Design the piece that closes a small servo from below and mounts it in a model aircraft. Datum: floor centre, x along the case, z up.

- Upper case: rim at z 4.1, 16.7 × 8.4 mm, corners 0.5; rebate inside it 16.1 × 7.8, 0.6 deep. Walls lean in 0.5°.
- Mounting: two 1.2 mm holes, 20.4 apart on x.
- Four 0.8 mm screws at (±7, ±2.85); heads 1.4 × 0.4, seated at z 0.5.
- Board 15 × 6.9: underside z 1.4, pins down to z 1.05.
- Frame feet: quarter rings, radius 0.57 to 0.85 round the screws, on the side toward the middle, ending at z 1.1. Steady them without holding the seam open.
- Slot in the upper case's +x wall: half width 1.62 outside and 1.89 at 0.72 depth at the rim, 1.00 and 1.26 at z 14.3. Close it to z 13.2; the lead leaves above.

The horn pushes 2.3 N at z 20.2. Dry, dusty air; 200,000 a year.

The piece must carry the mounting load, locate the upper case and close a tall slot, all with little mass. I mould it in PA6 with 0.6 mm floor and walls. The shutter is drawn with the room inside, so no slide is needed.

The tabs are 1.2 mm thick and 7.3 mm wide. A push across the case is worst: it twists each tab with 2.3 × 16.7 / 2 = 19 N mm, about 6 MPa of shear.

A tongue 16.0 × 7.7 × 0.5 mm leaves 0.05 mm a side and 0.1 mm above, so the rim seats first. Pads thicken the floor to 1.0 mm at the screws, leaving 0.5 mm under each head.

On the pads, pips 0.14 mm high overlap the feet by 0.04 mm. They crush, so the seam still shuts. The dovetailed shutter has 0.05 mm of play a side and stands on a rib of the end wall.

CAD program (CadQuery, mm):

```python
"""Base."""

import math
import cadquery as cq

CASE_L = 16.7
CASE_W = 8.4
CORNER_R = 0.5
INSIDE_R = 0.2
DRAFT = 0.5
WALL = 0.6
ROOM_L, ROOM_W, ROOM_R = CASE_L - 2 * WALL, CASE_W - 2 * WALL, 0.25
SEAM_Z = 4.1  # the screws draw the shell's rim hard onto the base
TONGUE_T = 0.25
TONGUE_H = 0.5
TONGUE_PLAY = 0.05
LEAD_IN = 0.1
TAB_SPAN, TAB_W, TAB_T, TAB_EDGE_R = 23.2, 7.3, 1.2, 0.15
MOUNT_PITCH, MOUNT_D = 20.4, 1.2
WINDOW_Z, WINDOW_W, WINDOW_H = 13.75, 2, 1.1
SLOT_TOP, SILL_Z = WINDOW_Z + WINDOW_H / 2, WINDOW_Z - WINDOW_H / 2
SLOT_TAPER, SLOT_DOVETAIL, SHUTTER_T = 3.5, 20, 0.72
RIB_BITE = 0.04
FOOT_R = 0.85
FOOT_GAP = 0.1
FOOT_PLAY = 0.05
PIP_D, PIP_H = 0.4, FOOT_GAP + RIB_BITE
SCREW_X, SCREW_Y, NOTCH_R = 7, 2.85, 0.5
SCREW_CLEAR_D = 0.95
SCREW_SEAT_D = 1.6
SCREW_SEAT_Z = 0.5
PAD_R = 1.35
PAD_Z = 1
CORNERS = [(1, 1), (-1, 1), (-1, -1), (1, -1)]
SCREWS = [(sx * SCREW_X, sy * SCREW_Y) for sx, sy in CORNERS]


def level(z):
    return cq.Workplane("XY", origin=(0, 0, z))


def rounded(length, width, radius):
    return cq.Sketch().rect(length, width).vertices().fillet(radius)


def drafted(length, width, radius, top_z, depth):
    """A rounded block that hangs down from top_z and draws in toward its bottom."""
    inset = depth * math.tan(math.radians(DRAFT))
    top = rounded(length, width, radius)
    bottom = rounded(length - 2 * inset, width - 2 * inset, radius - inset)
    return level(top_z).placeSketch(top, bottom.moved(cq.Location((0, 0, -depth)))).loft()


def corner_patches(radius):
    """Four patches, each round a screw and running out beyond its corner of the case."""
    size = 4 * radius + 2 * WALL
    return (
        level(WALL)
        .rarray(2 * (SCREW_X - radius) + size, 2 * (SCREW_Y - radius) + size, 2, 2)
        .rect(size, size)
        .extrude(PAD_Z - WALL)
        .edges("|Z")
        .fillet(radius)
    )


def lean(z):
    """How far the shell's walls have drawn in at that height."""
    return (z - SEAM_Z) * math.tan(math.radians(DRAFT))


def slot_half_width(x, z):
    """The lead's slot widens toward the rim and toward the room."""
    return WINDOW_W / 2 + (SLOT_TOP - z) * math.tan(math.radians(SLOT_TAPER)) + (CASE_L / 2 - x) * math.tan(math.radians(SLOT_DOVETAIL))


def slot_section(z, inner_x, outer_x, play=0):
    inner, outer = (slot_half_width(x, z) - play for x in (inner_x, outer_x))
    return [(inner_x, -inner), (outer_x, -outer), (outer_x, outer), (inner_x, inner)]


base = drafted(TAB_SPAN, TAB_W, CORNER_R, SEAM_Z, TAB_T).edges("<Z or >Z").fillet(TAB_EDGE_R)
base = base.union(drafted(CASE_L, CASE_W, CORNER_R, SEAM_Z, SEAM_Z)).edges("<Z").fillet(TAB_EDGE_R)
# Roots of the tabs
base = (
    base.edges("|Y")
    .filter(lambda e: abs(e.Center().z - (SEAM_Z - TAB_T)) < 0.01 and abs(e.Center().x) < CASE_L / 2)
    .fillet(TAB_EDGE_R)
)
base = base.faces("<Z").workplane(origin=(0, 0, 0)).rarray(MOUNT_PITCH, 1, 2, 1).hole(MOUNT_D)

# Tongue, room for the board, and a pad round each screw
tongue = level(SEAM_Z).placeSketch(rounded(ROOM_L + 2 * TONGUE_T, ROOM_W + 2 * TONGUE_T, ROOM_R)).extrude(TONGUE_H)
base = base.union(tongue).edges(">Z").chamfer(LEAD_IN, LEAD_IN / 2)
room = drafted(ROOM_L, ROOM_W, ROOM_R, SEAM_Z + TONGUE_H, SEAM_Z + TONGUE_H - WALL).edges("<Z").fillet(INSIDE_R)
base = base.cut(room)
pads = corner_patches(PAD_R).intersect(
    cq.Workplane("XY").box(ROOM_L + WALL / 2, ROOM_W + WALL / 2, SEAM_Z, centered=(True, True, False))
)
base = base.union(pads)
base = (
    base.faces("<Z")
    .workplane(origin=(0, 0, 0))
    .pushPoints(SCREWS)
    .cboreHole(SCREW_CLEAR_D, SCREW_SEAT_D, SCREW_SEAT_Z, PAD_Z)
)
# A pip under each of the carrier's feet gives way at a few newtons, so that the seam always shuts
inward = (FOOT_R + NOTCH_R + 2 * FOOT_PLAY) / 2 * math.cos(math.radians(45))
pip = cq.Solid.makeCone(PIP_D / 2, PIP_D / 4, PIP_H)
pips = (
    level(PAD_Z)
    .rarray(2 * (SCREW_X - inward), 2 * (SCREW_Y - inward), 2, 2)
    .eachpoint(lambda loc: pip.moved(loc))
)
base = base.union(pips)

# The shutter slides up the shell's slot, and stands on a rib of the end wall
inner_x = CASE_L / 2 - SHUTTER_T
rib_t, rib_w = SHUTTER_T / 2, 2 * (slot_half_width(inner_x, SEAM_Z) - TONGUE_PLAY)
rib = (
    cq.Workplane("XY", origin=(inner_x + rib_t / 2, 0, SEAM_Z))
    .rect(rib_t, rib_w)
    .workplane(offset=WALL - SEAM_Z)
    .rect(rib_t - 2 * lean(WALL), rib_w - 2 * lean(WALL))
    .loft()
)
shutter = (
    level(SEAM_Z)
    .polyline(slot_section(SEAM_Z, inner_x, CASE_L / 2, TONGUE_PLAY))
    .close()
    .workplane(offset=SILL_Z - SEAM_Z)
    .polyline(slot_section(SILL_Z, inner_x + lean(SILL_Z), CASE_L / 2 - lean(SILL_Z), TONGUE_PLAY))
    .close()
    .loft(ruled=True)
)
base = base.union(rib).union(shutter).edges(">Z").edges("|Y").fillet(TAB_EDGE_R)

result = base
```
